A robot drive's splash cover has a thin-walled ABS tub and a lid on top. This piece sits inside the tub's rim, takes the lid's screws and backs the foam gasket. 300 a year.

Datum: the drive's shoulder axis in plan, y along the drive; top flush with the rim.
- Tub wall inside at the rim: 172 wide, ending at y 342 in a crown of radius 257 with corners of radius 52. Draft 1° at the sides, 1.6° at the end, narrowing downward.
- The rim is level on both sides from y 131.2 on.
- Four M3 knurled heat-set inserts, 4 across and 5 long with a 6 mm head, at (±81.5, 156) and (±77, 307).
- The tub is lowered off past the drive, which reaches 70 from the centre line at y 118 to 150.
- Only gasket and screw forces act.

A U-shaped band follows the wall and closes the gasket's seat in one piece. It is ABS like the tub, so one solvent or adhesive bond suits both. Cut flat from 6 mm sheet it needs no tool, and the tub's mould stays free of undercuts at the rim.

The 6 mm takes the 5 mm insert with 1 to spare. Because the tub narrows downward, the outer edge is set in by 6 × tan 1.6° = 0.17, so the square-cut edge still enters to full depth.

The inner edge stands 75 from the centre line, 5 clear of the drive when the tub comes down. That makes the band nearly 11 wide: enough for the 3.6 mm holes, which are drilled in a jig after cutting so that they match the lid. Holes of 4 would be just as wide as the inserts, so the knurls would have nothing to bite into and the lid's screws could turn them or pull them out. Drilled 3.6, they leave 0.2 all round for the hot knurls to sink into.

The part in FreeCAD (millimetres):

```python
"""Rim strip. Glued into the tub's rim, it takes the lid's screws. Its underside is z = 0, 6 below the rim"""

import math
import FreeCAD as App
import Part
from FreeCAD import Vector

WALL = 3
COVER_HALF, COVER_END, COVER_CORNER, COVER_CROWN = 89, 345, 55, 260
END_DRAFT = 1.6
LID_SCREWS = [(side * x, y) for x, y in ((81.5, 156), (77, 307)) for side in (1, -1)]
RIM_Y0 = 133
RIM_IN = 14
RIM_T = 6
INSERT_D = 4
INSERT_BITE = 0.2  # how deep the hot knurls sink in, all round


def polar(r, angle, centre=(0, 0)):
    return centre[0] + r * math.cos(math.radians(angle)), centre[1] + r * math.sin(math.radians(angle))


def slope(angle):
    return math.tan(math.radians(angle))


def cover_wire(half, end, corner, crown, z, y0):
    """A cover's outline: square at y0, crowned at its far end."""
    start = Vector(half, y0, z)
    centre = (half - corner, end - crown + math.sqrt((crown - corner) ** 2 - (half - corner) ** 2))
    blend = math.degrees(math.acos(centre[0] / (crown - corner)))
    side, middle, top = (Vector(*polar(corner, a, centre), z) for a in (0, blend / 2, blend))
    left = lambda p: Vector(-p.x, p.y, p.z)
    outline = [
        Part.LineSegment(left(start), start),
        Part.LineSegment(start, side),
        Part.Arc(side, middle, top),
        Part.Arc(top, Vector(0, end, z), left(top)),
        Part.Arc(left(top), left(middle), left(side)),
        Part.LineSegment(left(side), left(start)),
    ]
    return Part.Wire([curve.toShape() for curve in outline])


def seam_wire(inset, z, y0):
    return cover_wire(COVER_HALF - inset, COVER_END - inset, COVER_CORNER - inset, COVER_CROWN - inset, z, y0)


def seam_band(outer, inner, y0):
    """A flat U that follows the seam, between two insets."""
    return Part.Face(seam_wire(outer, 0, y0)).cut(Part.Face(seam_wire(inner, 0, y0 - 1)))


def rim_strip_outline():
    return seam_band(WALL + RIM_T * slope(END_DRAFT), RIM_IN, RIM_Y0)


strip = rim_strip_outline().Faces[0].extrude(Vector(0, 0, RIM_T))
holes = [Part.makeCylinder(INSERT_D / 2 - INSERT_BITE, RIM_T, Vector(x, y, 0)) for x, y in LID_SCREWS]

result = strip.cut(holes)
Part.show(result)
```
